Water from wiping down a robot must not run under its top panel, where a cable opening leads to the electrics. Seal the panel's rim to the flat plastic surface below. The rim is 3 mm thick, and its outer outline has corners, in mm forward and sideways from a datum on the machine's centre line, at (271, ±90) with 6 mm radius and (450, ±72) with 60 mm radius. Screw bosses, 11 mm across, stand at (287, ±41) and (405, ±33); they bear on the surface and hold the rim 4 mm above it. The opening spans 300 to 430 forward and ±20 sideways. The panel comes off for service. Quantity: 1,200 a year.

The bosses fix the gap at 4 mm whatever the screws do, so the seal only has to be thicker than that, soft and watertight. A ring of soft closed-cell foam, 6 mm thick, is squeezed by a third, which takes up an uneven rim without bending the panel. Open-cell foam won't do: squeezed so little, it soaks up water and lets it through.

The ring is 8 mm wide. It stands 1 mm outside the rim and reaches 4 mm inside it, so a 3 mm edge still lands on foam if the ring is stuck on a little askew. Its inner edge passes more than 3 mm from the rear bosses, so no foam gets under them to spoil the gap.

A flat ring of constant thickness is cut from sheet with a steel-rule die, which costs little. It sticks to the panel and comes off with it.

The model, in build123d:

```python
"""Panel gasket."""

import math
from build123d import *

TOP_PANEL = [(271, -90, 6), (450, -72, 60), (450, 72, 60), (271, 90, 6)]
PANEL_SEAL = 6


def shifted(points, by, closed=True):
    """Corners (x, y, radius) moved to the right of their way by a distance, their radii with them."""
    out = []
    for k, p in enumerate(points):
        here = Vector(p[:2])
        a = (here - Vector(points[k - 1][:2])).normalized() if closed or k else None
        b = (Vector(points[(k + 1) % len(points)][:2]) - here).normalized() if closed or k < len(points) - 1 else a
        a = b if a is None else a
        moved = here + Vector(a.Y + b.Y, -a.X - b.X) * (by / (1 + a.dot(b)))
        out.append((moved.X, moved.Y, max(p[2] + by * math.copysign(1, a.cross(b).Z), 0.5) if len(p) > 2 and p[2] else 0))
    return out


def outline(points, grow=0):
    """A face through corners (x, y) or (x, y, radius), facing +Z; grow moves its edge outward."""
    if sum(a[0] * b[1] - a[1] * b[0] for a, b in zip(points, [*points[1:], points[0]])) < 0:
        points = points[::-1]
    points, marks = shifted(points, grow), []
    for k, (x, y, r) in enumerate(points):
        here = Vector(x, y)
        a, b = ((Vector(points[j % len(points)][:2]) - here).normalized() for j in (k - 1, k + 1))
        half = math.radians(a.get_angle(b)) / 2
        marks.append((here + a * (r / math.tan(half)), here + (a + b).normalized() * (r / math.sin(half) - r), here + b * (r / math.tan(half))) if r else (here,))
    edges = []
    for mark, after in zip(marks, marks[1:] + marks[:1]):
        edges += [Edge.make_three_point_arc(*mark)] if len(mark) > 1 else []
        edges += [Edge.make_line(mark[-1], after[0])] if (mark[-1] - after[0]).length > 1e-6 else []
    return Face(Wire(edges))


with BuildPart() as gasket:
    with BuildSketch():
        add(outline(TOP_PANEL, 1))
        add(outline(TOP_PANEL, -7), mode=Mode.SUBTRACT)
    extrude(amount=PANEL_SEAL)

result = gasket.part
```
